We need a nut that closes a collet on the 18 mm stem of a gas probe. Take the top end of the threaded stud below as datum. The stud is M27 x 1.5, in 316 stainless steel, threaded for 12 mm down from the datum. A shoulder with a 32 mm hexagon lies 15 mm below it.

The collet's flat top stands 2 mm above the datum when it grips. It has an 18 mm bore and is 23 mm outside. The nut must press it down with 5.6 kN at 30 N·m and still have 2 mm of travel left for wear. Backed off one turn, it must let the stem slide through. It works outdoors, on a line at up to 200 °C. Quantity: 3,000 a year.

A flat floor, 12 mm up from the open end, does the pressing. The 19 mm hole above it clears the stem by 0.5 mm a side, so the floor bears on the collet from 19 to 23 mm. That is 132 mm², or 42 MPa at 5.6 kN. The lid is 7 mm thick, which makes the nut 19 mm long.

In the gripping position the open end is 10 mm below the datum, 5 mm short of the shoulder. The 2 mm of wear travel therefore stays free. The thread is 9 mm long, six turns, and ends in a 3 mm relief so that the tool can run out.

The nut is turned from 32 mm hexagon bar in 316, for the weather and so that one spanner size fits both hexagons. The stud is 316 too, and the two would gall if dry, so the thread goes in with silicone grease. At a friction of 0.2 in the thread and under the floor, 30 N·m gives the 5.6 kN. The wall over the relief is 2.3 mm at the flats. The corners are chamfered at both ends.

The part in FreeCAD (millimetres):

```python
"""Compression nut. z runs up from its open end, 10 mm below the brief's datum when the collet grips."""

import math
import FreeCAD as App
import Part
from FreeCAD import Vector

M27 = {"d": 27, "pitch": 1.5, "relief": 3, "angle": 60}  # relief: width of the groove at its end
SEAL_AF = 32
NUT_L, NUT_LID = 19, 7
STEM_D = 18


def port(thread, mouth, floor):
    """Outline of a female thread from its mouth to its relief groove."""
    d = thread["d"]
    end = floor - math.copysign(thread["relief"], floor - mouth)
    return [(d, mouth), (d, end), (d + 0.4, end), (d + 0.4, floor)]


def section(outside, inside):
    """Half section between two outlines that run the same way."""
    points = [Vector(d / 2, 0, z) for d, z in outside + inside[::-1]]
    return Part.Face(Part.makePolygon(points + points[:1]))


def hexagon(across, low, high):
    """Hexagon bar, two flats facing y."""
    radius = across / 2 / math.cos(math.radians(30))
    points = []
    for i in range(6):
        angle = math.radians(60 * i)
        points.append(Vector(radius * math.cos(angle), radius * math.sin(angle), low))
    return Part.Face(Part.makePolygon(points + points[:1])).extrude(Vector(0, 0, high - low))


def corners(across, low, high):
    """Outline that chamfers both ends of a hexagon at 30 degrees."""
    return [(across - 1, low), (across + 7, low + 2.3), (across + 7, high - 2.3), (across - 1, high)]


NUT_HOLE, NUT_FLOOR = STEM_D + 1, NUT_L - NUT_LID
NUT_IN = port(M27, 0, NUT_FLOOR) + [(NUT_HOLE, NUT_FLOOR)]

profile = section(corners(SEAL_AF, 0, NUT_L), NUT_IN + [(NUT_HOLE, NUT_L)])
nut = profile.revolve(Vector(0, 0, 0), Vector(0, 0, 1), 360)
nut = nut.common(hexagon(SEAL_AF, 0, NUT_L)).removeSplitter()

result = nut
Part.show(result)
```
